This rail runs along the top left of a pod sheller's frame and carries the left end of the roller head out in front of the legs. Measure from the front face of the front leg, backward positive.

- Legs, 38.1 mm square, stand under it at 0 to 38.1 and 600 to 638.1 mm. Cross members meet its inner side at 38.1 to 76.2 and 600 to 638.1.
- The head's foot sits 38.1 mm above the leg tops, from -135 to -7. Two upright M6 bolts hold it at -122 and -20, 4.6 mm inboard of the legs' centre line.
- A gear cover is held by two level M6 bolts at -75 and -45, 19 mm below the rail's top.

The head's weight and a person leaning on it make 400 N at -71. The rail is hosed daily. 300 a year.

The height is given by the legs and the head's foot, so 38.1 mm square tube fits without packing. I choose stainless 304 with a 1.2 mm wall, sawn to 773.1 mm: from the front of the head's foot to the back of the rear leg.

At the front leg the moment is 400 × 71 = 28,400 Nmm, or about 14 MPa. At the bolt hole nearest the leg the section is weaker but the moment smaller, and the stress is about the same.

An M6 bolt would crush so thin a wall. Each of the four bolt lines therefore gets a 12.8 mm hole through both walls, to take a 12.7 mm sleeve that is welded in. The level and upright holes are at least 25 mm apart along the rail, so the crossing sleeves clear each other by 12 mm.

The model, in CadQuery:

```python
"""Left top rail, lying along z: z runs back from its front end, which is 135 mm in front of the front leg's front face; x points inboard and y down."""

import cadquery as cq

TUBE, TUBE_WALL, TUBE_R = 38.1, 1.2, 2.5
SLEEVE_HOLE_D = 12.8
OUT_X = 280
REAR_Y = 600
NOSE_Y = -135
LEG_X = OUT_X - TUBE / 2
STAND_X = 250
STAND_T = 12.7
STAND_MID_X = STAND_X + STAND_T / 2
STAND_BOLTS_Y = (-122, -20)
COVER_BOLTS_Y = (-75, -45)
TOP_RAIL_L = REAR_Y + TUBE - NOSE_Y
STAND_HOLES = {way: [(way * (STAND_MID_X - LEG_X), y - NOSE_Y) for y in STAND_BOLTS_Y] for way in (-1, 1)}
LEFT_RAIL_HOLES = [(0, y - NOSE_Y) for y in COVER_BOLTS_Y]
length = TOP_RAIL_L
holes_x = LEFT_RAIL_HOLES
holes_y = STAND_HOLES[-1]
size = TUBE

bore = (
    cq.Workplane("XY")
    .rect(size - 2 * TUBE_WALL, size - 2 * TUBE_WALL)
    .extrude(length)
    .edges("|Z")
    .fillet(TUBE_R - TUBE_WALL)
)
tube = cq.Workplane("XY").rect(size, size).extrude(length).edges("|Z").fillet(TUBE_R).cut(bore)
for plane, holes in (("YZ", holes_x), ("XZ", holes_y)):
    tube = tube.cut(
        cq.Workplane(plane).pushPoints(holes).circle(SLEEVE_HOLE_D / 2).extrude(size, both=True)
    )

result = tube
```
